Design the back cover of a guide robot's head. Heights are from the floor, the rest from the upright axis of the neck.

- It meets the front cover in an upright seam through the axis, and must continue its outline. Half widths there: 80 mm at 1,108, 118 at 1,128, 134 at 1,170, 135 at 1,220, 122 at 1,280, 94 at 1,320 and 54 at 1,340.
- A neck 72 mm in diameter enters from below, and a lidar 75 mm in diameter stands out of the top. Both are on the axis and turn with the head.
- Inside, a frame reaches 36 mm behind the axis.
- Each ear has two M4 threads, 16 mm behind the seam, 11 mm above and below 1,202.
- Ear caps, 90 mm across, lie 0.3 mm off the surface over these screws.
- It comes off for service. A push on the head can reach 100 N.
- White, smooth, wiped daily; 100 a year.

For 100 large, smooth shells a year I vacuum form ABS and paint it white. The tool is cheap, and an injection mould would not pay back.

Forming wants a shape that leaves its tool. The head is widest at the seam and closes toward the back, so the shell pulls straight off. I let it bulge to 128 mm behind the axis, about as deep as it is wide to one side, so the head looks round from every side.

The wall is 4 mm. The edge is routed 0.3 mm short of the seam plane, so two such halves leave a 0.6 mm line. Half-round cuts clear the neck and the lidar by 0.5 mm.

Four screws hold it, two at each ear. The worst push comes high on the back: 100 N at 1,320 acts 118 mm above the ears' middle, and each screw sits only 11 mm above or below it. That puts 100 × 118 / (4 × 11) = 268 N on each, and the direct share of 25 N makes it about 290 N. The cone under each head offers some 15 mm² sideways, so the ABS sees about 20 MPa, half of the 40 MPa or so at which it yields. Their holes are countersunk, since the ear caps lie only 0.3 mm off the surface. About 1.6 mm of straight wall remains under each cone.

The part in CadQuery (millimetres):

```python
"""Head rear. The origin lies on the floor, 15 mm in front of the neck's axis; the back is +Y."""

import math
import cadquery as cq

ROWS = [(1103, 27, -12, 42, 15, 2.3), (1108, 80, -60, 90, 15, 2.4), (1128, 118, -95, 124, 15, 2.5), (1170, 134, -112, 140, 15, 2.6),
        (1220, 135, -115, 143, 15, 2.6), (1280, 122, -101, 131, 15, 2.6), (1320, 94, -75, 105, 15, 2.5), (1340, 54, -38, 68, 15, 2.4),
        (1346, 21, -6, 36, 15, 2.3)]
FULLNESS = 2.3  # of the sides and the back: 2 is an ellipse
SECTIONS = (26, 32)  # sections of the loft, and points round each
WALL = 4
NECK_Y = 15
NECK_D = 72
HEAD_SEAM, HEAD_GAP = 0.6, 0.5  # between its halves; round the collar and the lidar
EYE_Z = 1217
EAR_Z = 1202
EAR_CROWN = 200
EAR_SCREW_AT = (16, 11)
TOP_LIDAR_D = 75
SIDES = (-1, 1)
CLEAR = {2.5: 2.9, 3: 3.4, 4: 4.5, 5: 5.5, 6: 6.6, 8: 9}
SUNK_HEAD = 8.96  # ISO 10642 M4
FAR = 700  # beyond every cover


def fair(rows):
    """A function of 0 to 1 that runs through a skin's rows as a natural cubic spline."""
    steps = [math.hypot(b[0] - a[0], max(abs(v - u) for u, v in zip(a[1:4], b[1:4]))) for a, b in zip(rows, rows[1:])]
    knots, bends = [0], [[0.0] * len(r) for r in rows]
    for step in steps:
        knots.append(knots[-1] + step)
    for _ in range(40):
        for k, (g, h) in enumerate(zip(steps, steps[1:]), 1):
            bends[k] = [(6 * ((c - b) / h - (b - a) / g) - g * p - h * q) / (2 * (g + h))
                        for a, b, c, p, q in zip(*rows[k - 1:k + 2], bends[k - 1], bends[k + 1])]

    def row(share):
        along = share * knots[-1]
        k = min(max(sum(knot <= along for knot in knots) - 1, 0), len(steps) - 1)
        t = (along - knots[k]) / steps[k]
        return [a + (b - a) * t - steps[k] ** 2 * t * (1 - t) * ((2 - t) * p + (1 + t) * q) / 6
                for a, b, p, q in zip(rows[k], rows[k + 1], bends[k], bends[k + 1])]
    return row


head_row = fair(ROWS)


def spot(row, turn):
    """The point of a section at that turn from +X."""
    z, half, front, back, mid, full = row
    u, v = math.cos(math.radians(turn)), math.sin(math.radians(turn))
    power, reach = full if v < 0 else FULLNESS, 1.0
    for _ in range(8):
        a, b = abs(reach * u) ** power, abs(reach * v) ** FULLNESS
        reach -= reach * (a + b - 1) / (power * a + FULLNESS * b)
    return cq.Vector(half * reach * u, mid + (mid - front if v < 0 else back - mid) * reach * v, z)


def surface(share, turn, inset):
    """A point that far under the skin, and the way out there."""
    here = head_row(share)
    around = spot(here, turn + 0.01) - spot(here, turn - 0.01)
    upward = spot(head_row(share + 1e-4), turn) - spot(head_row(share - 1e-4), turn)
    out = around.cross(upward).normalized()
    return spot(here, turn) - out * inset, out


def skin(inset=0):
    """The head as one solid, that far under its outside."""
    (count, points), wires = SECTIONS, []
    for i in range(count + 1):
        ring = [surface(i / count, 90 + 360 * k / points, inset)[0] for k in range(points)]
        if i in (0, count):
            ring = [cq.Vector(p.x, p.y, ring[0].z) for p in ring]
        edge = cq.Edge.makeSpline(ring, periodic=True, parameters=list(range(points + 1)))
        wires.append(cq.Wire.assembleEdges([edge]))
    return cq.Workplane(obj=cq.Solid.makeLoft(wires))


def on_head(z, turn, inset=0):
    """The plane that touches the head at that height and turn: Z points out, Y upward."""
    low, high = 0, 1
    for _ in range(30):
        share = (low + high) / 2
        low, high = (share, high) if surface(share, turn, inset)[0].z < z else (low, share)
    point, out = surface(low, turn, inset)
    return cq.Plane(point, cq.Vector(0, 0, 1).cross(out), out)


def lift(z):
    return cq.Location(cq.Vector(0, 0, z))


EAR_PLATES = [cq.Location(on_head(EAR_Z, turn, WALL + 0.05)) for turn in (0, 180)]
EAR_PLATES[1] *= cq.Location(cq.Vector(0, 0, 0), cq.Vector(0, 0, 1), 180)
EAR_HOLES = [lift(-EAR_CROWN)
             * cq.Location(cq.Plane((0, 0, 0), (EAR_CROWN, 0, -EAR_SCREW_AT[0]), (EAR_SCREW_AT[0], side * EAR_SCREW_AT[1], EAR_CROWN)))
             * lift(EAR_CROWN)
             for side in SIDES]
EAR_SCREWS = [plate * at * lift(WALL - 0.1) for plate in EAR_PLATES for at in EAR_HOLES]

# the rear half of the head's wall
rear = (
    cq.Workplane("XY")
    .box(2 * FAR, FAR - NECK_Y - HEAD_SEAM / 2, 2 * FAR, centered=(True, False, False))
    .translate((0, NECK_Y + HEAD_SEAM / 2, 0))
)
shell = skin().intersect(rear).cut(skin(WALL))

# its halves of the holes for the collar and the lidar
eye = cq.Workplane("XY", origin=(0, NECK_Y, EYE_Z))
shell = shell.cut(eye.circle(NECK_D / 2 + HEAD_GAP).extrude(-200))
shell = shell.cut(eye.circle(TOP_LIDAR_D / 2 + HEAD_GAP).extrude(200))

# countersunk holes for the ears' screws
hole_r, sink_r = CLEAR[4] / 2, SUNK_HEAD / 2 + 0.5
screw_hole = (
    cq.Workplane("XZ")
    .polyline([(0, 0), (sink_r, 0), (hole_r, hole_r - sink_r), (hole_r, -2 * WALL), (0, -2 * WALL)])
    .close()
    .revolve(360, (0, 0, 0), (0, 1, 0))
)
for screw in EAR_SCREWS:
    shell = shell.cut(cq.Workplane(obj=screw_hole.val().moved(screw * lift(0.5))))

result = shell
```
